Tension springs on a tracked vehicle's suspension need something to hook onto at both ends, 7,200 pieces a year. One end is on a moving arm and the other on a fixed plate, and an M3 x 10 screw comes through from the far side of each, leaving 7 mm of thread beyond the arm and 8 mm beyond the plate. The spring must pull square, yet its plane lies 5.5 mm from the arm's face and 9 mm from the plate's. The end loops are of 1.5 or 1.8 mm wire, at least 6.4 mm across inside, and pull with up to 165 N.

One piece can serve both ends if it has two grooves, at 5.5 and 9 mm from its seat. That keeps every spring square and leaves one part to make and stock, with no wrong one to fit. It can still go on back to front, which puts the grooves at 2.5 and 6 mm and pulls the spring askew, so the end with the longer plain length, 4.5 mm against 1.5 mm, must go against the arm or plate.

The peg is 6 mm in diameter, so the 6.4 mm loops pass over it, and 11.5 mm long. The grooves are 2 mm wide for the 1.8 mm wire and 4.6 mm across at the bottom, which leaves 0.8 mm of wall round the M3 thread. The thread runs right through.

The peg's weakest section is the inner groove when the outer one is loaded: 165 N x 4.5 mm over a section modulus of 7.8 mm³ gives 95 MPa, which is low for this steel. It is turned from free-cutting bar, which suits the tapping and grooving at this number, and nickel plated against rust.

CAD program (CadQuery, mm):

```python
"""Spring peg."""

import cadquery as cq

TRACK_Y = 94
PLATE_IN = 96
ARM_T = 3
ARM_IN = TRACK_Y - ARM_T / 2
PEG_D, PEG_L, PEG_GROOVE, SPRING_Y = 6, 11.5, (4.6, 2), 87  # spring pegs
PEG_BORE = 3  # tapped M3 through
EDGE = 0.3  # lead-in at both ends
PEG_GROOVES = (ARM_IN - SPRING_Y, PLATE_IN - SPRING_Y)  # one for the peg on an arm, one for the peg on the plate

peg = (
    cq.Workplane("XY")
    .circle(PEG_D / 2)
    .extrude(PEG_L)
    .faces("<Z or >Z")
    .edges()
    .chamfer(EDGE)
    .faces(">Z")
    .workplane()
    .hole(PEG_BORE)
)

for z in PEG_GROOVES:
    groove = (
        cq.Workplane("XY", origin=(0, 0, z - PEG_GROOVE[1] / 2))
        .circle(PEG_D)
        .circle(PEG_GROOVE[0] / 2)
        .extrude(PEG_GROOVE[1])
    )
    peg = peg.cut(groove)

result = peg
```
